In a motorised syringe drive, this part carries the plunger up and down. Datum: lead screw axis, at the height of the plunger button's underside; x right, y back, z up, in mm.

- Nut: body 8 across; flange 8.4 x 19 x 3; two M2 screws at y ±7.
- Two ground rods, 4 mm, at x ±9.
- Syringe axis: x +7, y -25. Button 7 across and 2 thick, stem 1.5. It goes in from the front and must be held without play, yet be released by hand.
- A 1.5 mm plate closes the front at y -33, on M3 screws at x/z -8/+8, +9.5/+9 and -0.5/+2.
- A 3 mm pin for the home switch at x +4, y -12.
- Room: x ±15, z -7 to +15; stroke 60 upward.
- Force 25 N, peak 50, both ways; no lubricant near the sample.
- 150 a year.

Running dry on ground rods points to acetal. The syringe sits 25 mm in front of the screw, so 50 N at peak tilts the slider with 1.25 N·m. The guide bores run through its full 18 mm height: 1,250 / 18 = 70 N, shared by two rods.

The block is 26 x 45 x 18 mm, 2 mm clear on each side. It is milled in three set-ups; 150 a year don't pay for a mould.

The button enters a 9 x 5 mm slot from the front, with a 2.2 mm slit under it for the stem. An M3 thread from above lets a thumb screw press the button on its seat, which removes play in both directions.

The slot's corners have a radius of 1 mm, and the 2 mm cutter that makes them runs 0.2 mm below the floor along both side walls. Between 1.6 mm corners the floor would be flat over only 5.8 mm, and a 7 mm button would ride up 0.12 mm on them. With 1 mm corners but without that groove the flat would be just 7 mm wide, and the stem can stray 0.35 mm to each side in its slit, so the button needs 7.7 mm. With the groove, nothing stands above the floor over a width of 8.2 mm.

The button is released by hand, so all three screws of the front plate are thumb screws: M3 x 8 at x -8 and -0.5, and M3 x 6 at x +9.5. Pan heads would take a screwdriver. The thumb screws' heads are no more than 9 mm across, because the two nearest screws stand 9.6 mm apart.

The nut's flange lies in a pocket 5.5 mm deep, so that it doesn't use up stroke. The 4.1 mm rod bores leave 0.1 mm for free running. Over 18 mm of height this also lets the slider tilt, so the plunger isn't free of play: when the force turns round, the button can give by 2 x 0.1 / 18 x 25 = 0.28 mm. The nut's own play on the screw comes on top. After each filling the drive must run back by 1 mm, with the needle still in the liquid, before the dose is counted; that leaves 59 mm of the stroke for the dose.

The model, in CadQuery:

```python
"""Slider. The brief's datum lies at x 425, y 197, z 378 here; the axes point the same way."""

import cadquery as cq

SHEET = 1.5
TUBE_Y = 172
TOOL_X = 432
TOOL_Y = TUBE_Y
SLIDER_X, SLIDER_Y, SLIDER_Z = (412, 438), (164, 209), (375, 393)
PLUNGER_SCREW = (425, 197)
PLUNGER_FLAG = (429, 185)
PLUNGER_RODS = [(PLUNGER_SCREW[0] + dx, PLUNGER_SCREW[1]) for dx in (-9, 9)]
ROD_D = 4
BUTTON_SEAT = 378
BUTTON_END = TOOL_Y + 4
NUT_POCKET = 5.5
BUTTON_SLOT, STEM_SLOT = ((TOOL_X, BUTTON_SEAT + 2.5), (9, 5), 1), ((TOOL_X, TOOL_Y - 6), (2.2, 14.2), 1.1)
CUTTER_D, BUTTON_GROOVE = 2, 0.2  # the slot's cutter, and how far it runs below the seat along both side walls
PITCH = {3: 0.5}


def about(middle, pitch):
    return (middle - pitch / 2, middle + pitch / 2)


PLUNGER_NUT_SCREW_D = 2
PLUNGER_NUT_SCREWS = [(PLUNGER_SCREW[0], y) for y in about(PLUNGER_SCREW[1], 14)]
KEEPER_SCREW_D = 3
KEEPER_SCREWS = [(8, 417, 386), (6, 434.5, 387), (8, 424.5, 380)]  # length, x, z


def block(xs, ys, zs):
    size = [max(span) - min(span) for span in (xs, ys, zs)]
    return cq.Workplane("XY", origin=(min(xs), min(ys), min(zs))).box(*size, centered=False)


def upright(points, d, span):
    """Cylinders along z at the (x, y) points."""
    return cq.Workplane("XY", origin=(0, 0, span[0])).pushPoints(points).circle(d / 2).extrude(span[1] - span[0])


def inward(points, d, start, length):
    """Cylinders at the (x, z) points that run towards +Y."""
    return cq.Workplane("XZ", origin=(0, start, 0)).pushPoints(points).circle(d / 2).extrude(-length)


def tap_blind(body, d, screws):
    """Blind threads, with the core hole drilled deeper."""
    start = SLIDER_Y[0] - SHEET
    for length, x, z in screws:
        body = body.cut(inward([(x, z)], d, start, length + 2 * PITCH[d]))
        body = body.cut(inward([(x, z)], d - PITCH[d], start, length + 4 * PITCH[d]))
    return body


low, top = SLIDER_Z

nut_pocket = block(
    about(PLUNGER_SCREW[0], 9), about(PLUNGER_SCREW[1], 20), (top - NUT_POCKET, top)
).edges("|Z").fillet(3)

(button_x, button_z), (button_width, button_height), button_radius = BUTTON_SLOT
button_slot = block(
    about(button_x, button_width), (SLIDER_Y[0], BUTTON_END), about(button_z, button_height)
).edges("|Y").fillet(button_radius)
button_grooves = [(x, BUTTON_SEAT + CUTTER_D / 2 - BUTTON_GROOVE) for x in about(TOOL_X, button_width - CUTTER_D)]

stem_centre, (stem_width, stem_length), _ = STEM_SLOT
stem_slot = (
    cq.Workplane("XY", origin=(0, 0, low))
    .pushPoints([stem_centre])
    .slot2D(stem_length, stem_width, 90)
    .extrude(BUTTON_SEAT - low)
)

slider = (
    block(SLIDER_X, SLIDER_Y, SLIDER_Z)
    .cut(nut_pocket)
    .cut(upright([PLUNGER_SCREW], 8.2, SLIDER_Z))
    .cut(upright(PLUNGER_RODS, ROD_D + 0.1, SLIDER_Z))
    .cut(button_slot)  # the plunger's button slides in from the front
    .cut(inward(button_grooves, CUTTER_D, SLIDER_Y[0], BUTTON_END - SLIDER_Y[0]))  # keeps the button off the corners
    .cut(stem_slot)
    .cut(upright([(TOOL_X, TOOL_Y)], 3, (BUTTON_SEAT + 4, top)))
    .cut(upright([PLUNGER_FLAG], 3, SLIDER_Z))
    .cut(upright(PLUNGER_NUT_SCREWS, PLUNGER_NUT_SCREW_D, SLIDER_Z))
)
slider = tap_blind(slider, KEEPER_SCREW_D, KEEPER_SCREWS)

result = slider
```
